The main frame of a tractor-mounted stump grinder joins the hitch to the working arm. Heights are from the top of the foot, widths from the machine's middle.

- Stands on the foot's flat top, 91 mm wide and 1,106 mm long.
- Carries lower hitch lugs 394 mm to each side, centred 404 mm up.
- Carries the upper link's bracket at the middle; its pin is 864 mm up.
- On the right, 394 mm out, two pivot lugs need an upright, straight seat at 69 to 84 mm and 342 to 357 mm up.
- A driveline passes through and swings sideways: keep an opening 600 mm wide and 600 mm high.
- The arm's lifting cylinder pulls backward on the right side, 647 mm up, with up to 15 kN on rough ground, and 43 kN if the driver tries to lift a caught wheel.
- Outdoors, in wet chips.
- 300 a year.

Two uprights and a top member are needed, with nothing in between. One tube bent through 180° gives all three without a corner joint, and one bend is quick on a tube bender.

The legs stand at 394 mm, where the lugs are wanted, so the bend's radius is 394 mm too. The legs are straight for 455 mm, well past the upper pivot lug at 357 mm. The crown's centre line comes to 849 mm, just under the upper link's pin, and 699 mm stays clear between the legs.

The tube is S355, 88.9 × 5.5 mm, and just fits the 91 mm flat. Taken as a straight beam between the lower lug and the upper link, the cylinder's 15 kN bends it with 15 × 243 × 217 / 460 = 1.7 kN·m. With a section modulus of 28 cm³ that is 61 MPa. With twist and the lug's local pull the estimate is about 160 MPa, still to be tested. At 43 kN it would reach about 160 × 43 / 15 = 459 MPa and pass the 355 MPa yield by 29%: the tube alone doesn't meet that case, and a caught wheel must be freed first. A driver may still try to lift it, so the cylinder's designer is asked for a relief valve in the lifting line, set to 80 bar and able to pass the tractor's full flow. The 43 kN comes at 170 bar, so the 15 kN of rough ground makes only 170 × 15 / 43 = 59 bar and leaves the valve shut. At 80 bar the pull stops at 20.2 kN, and the stress at about 160 × 20.2 / 15 = 216 MPa, 39% under yield. It is painted after welding.

CAD program (CadQuery, mm):

```python
"""Arch."""

import cadquery as cq

ARCH_D, LEG_Y, LEG_H = 88.9, 394, 455
ARCH_WALL = 5.5

path = (
    cq.Workplane("YZ")
    .moveTo(-LEG_Y, 0)
    .lineTo(-LEG_Y, LEG_H)
    .threePointArc((0, LEG_H + LEG_Y), (LEG_Y, LEG_H))
    .lineTo(LEG_Y, 0)
)

arch = (
    cq.Workplane("XY", origin=(0, -LEG_Y, 0))
    .circle(ARCH_D / 2)
    .circle(ARCH_D / 2 - ARCH_WALL)
    .sweep(path)
)

result = arch
```
